We need the seat that carries one end of a tilting cooker's firebox inside its pedestal.

- Datum: the middle of the pedestal's hollow. The hollow is 114 mm wide and 394 long, between 3 mm stainless walls. Two of its corners are bent, with an inside radius of 4.
- A pillow block stands on the seat. Its foot is 241 long and 70 wide and lies along the hollow, 20 mm off the middle toward the firebox. Two M16 bolts hold it, 184 apart, in slots in its foot.
- Load: 1.8 kN straight down through the block, with slow tilting.
- The pedestal is closed below the seat, so no spanner gets in there.
- The kitchen is wet and hosed daily.

Quantity: 80 a year.

The seat has to close the hollow from wall to wall, so that all four walls share the load. I make it a flat plate of 114 by 394, laser-cut from 304 like the walls it is welded to. The corners have a radius of 6, which clears the bends of 4.

Thickness is 12 mm. With 1.8 kN in the middle of the 114 span, spread over the block's 241, the stress is 1,800 × 114 / 4 / (241 × 12² / 6) = 9 MPa. Strength would allow less; the thick plate stays flatter under the bearing when its edges are welded.

Two 17.5 holes take the M16 bolts, 92 to each side of the middle and 20 toward the firebox. Nobody can hold a nut underneath, so weld nuts go on the lower face before the plate is welded in. The holes are plain clearance holes, and the block's own slots give the adjustment.

CAD program (CadQuery, mm):

```python
"""Pedestal seat."""

import cadquery as cq

THIN, SKIN, WALL, WEB, PLATE = 1.5, 2, 3, 6, 12  # gauges
BEND = {THIN: 2, SKIN: 2, WALL: 4, WEB: 9}  # inside radius for each gauge
CLEAR = {5: 5.5, 6: 6.6, 8: 9, 10: 11, 12: 13.5, 16: 17.5}  # ISO 273 medium
BEAM_W = 120
PEDESTAL_X = -632
PEDESTAL_D = 400
BEARING_X = (-612, 572)
BLOCK_BOLTS = 184
BLOCK_M = 16

seat = (
    cq.Workplane("XY")
    .rect(BEAM_W - 2 * WALL, PEDESTAL_D - 2 * WALL)
    .extrude(-PLATE)
    .edges("|Z")
    .fillet(BEND[WALL] + 2)
    .faces(">Z")
    .workplane(origin=(0, 0, 0))
    .pushPoints([(BEARING_X[0] - PEDESTAL_X, side * BLOCK_BOLTS / 2) for side in (-1, 1)])
    .hole(CLEAR[BLOCK_M])  # for the pillow block UCP212
)

result = seat
```
